An air jet blows wire offcuts and 4 mm long stripped ends of insulation off two pairs of blades, one that cuts and one that strips, and this tray on the deck catches them and is lifted out by hand to be emptied. Measured from the blades' middle, the cutting plane and the deck's top, the jet blows in x, 13 mm behind the plane and 101.5 mm up, once the blades have been drawn back 10 mm; the stripper's slide reaches to x 29, a post stands at x 96, two pins behind the tray, 6 mm high, have their front at y 47, and the conveyor's side plate stands before it at y -10. A bridge passes over it, 130 mm up and back to y 17. Uncut cores travel through in x at the jet's height, up to 8 mm behind the plane; separate 1.5 mm plates will be welded on to close the front and rear ends, and 120 trays are needed a year.

Offcuts fly flat across, so the tray needs a backstop more than depth. I bend it as a U from 1.5 mm stainless sheet, 52 mm wide and 53 mm deep. The wall towards the blades is only 36 mm high and lets everything in. The far wall is 115 mm, which is 13.5 mm above the jet's axis; what hits it drops to the floor. It stands 3 mm before the post. Lifted over the pins it reaches 121 mm, 9 mm under the bridge, and the tray is then drawn out to the rear.

That wall would also stop the uncut cores, which come through at the same height. Its front upper corner is therefore notched, 18 mm deep from the tray's front edge and from 92 mm up. The notch ends 10 mm behind the cutting plane, 2 mm past the longest cores. With the blades drawn back 10 mm, offcuts lie 10 to 18 mm behind the plane and meet the wall, but the stripped ends lie 6 to 10 mm behind it and would fly out through the notch. I therefore ask the stripper's designer for a pull of 15 mm, and the designer of the jet's post to set the jet 18 mm behind the plane. The ends then lie 11 to 15 mm behind it, 1 mm past the notch, and the offcuts 15 to 23 mm, so both meet the wall. The tray catches the ends only with both changes.

The pins stop the tray only at the rear, so the conveyor's plate must stop it at the front. With its front plate on, the tray has 0.5 mm to that; pushed up to it, its notch still ends 9.5 mm behind the cutting plane, 1.5 mm past the longest cores. A tray 47 mm deep would have 6.5 mm there; its notch could then end only 3.5 mm behind the plane, and the longest cores would catch on the wall by 4.5 mm.

The low wall is bent first, so that the tall one doesn't get in the press's way. Stainless welds cleanly to the end plates and needs no paint that copper ends would scratch.

The model, in CadQuery:

```python
"""Scrap tray, laid out in the machine's coordinates: the blades' middle lies at x 53.2, the cutting plane at y -196 and the deck's top at z 620.
The finished piece's own origin is the middle of its underside."""

import cadquery as cq

SKIN = 1.5
DECK_Z = 620
SCRAP_TRAY, SCRAP_RIM_Z, SCRAP_NOTCH = ((94, 146), (-204, -151), (DECK_Z, 735)), 656, (-186, 712)  # the cores pass through the notch in its tall wall; the conveyor's plate, close before it, keeps the notch in place

(left, right), (front, back), (low, high) = SCRAP_TRAY

tray = (
    cq.Workplane("XZ", origin=(0, back, 0))
    .moveTo(left, SCRAP_RIM_Z)
    .lineTo(left, low + 2 * SKIN)
    .tangentArcPoint((left + 2 * SKIN, low), relative=False)
    .lineTo(right - 2 * SKIN, low)
    .tangentArcPoint((right, low + 2 * SKIN), relative=False)
    .lineTo(right, high)
    .lineTo(right - SKIN, high)
    .lineTo(right - SKIN, low + 2 * SKIN)
    .tangentArcPoint((right - 2 * SKIN, low + SKIN), relative=False)
    .lineTo(left + 2 * SKIN, low + SKIN)
    .tangentArcPoint((left + SKIN, low + 2 * SKIN), relative=False)
    .lineTo(left + SKIN, SCRAP_RIM_Z)
    .close()
    .extrude(back - front)
)

notch = (
    cq.Workplane("XY", origin=(left, front, SCRAP_NOTCH[1]))
    .box(right - left, SCRAP_NOTCH[0] - front, high - SCRAP_NOTCH[1], centered=False)
)

result = tray.cut(notch).translate((-(left + right) / 2, -(front + back) / 2, -low))
```
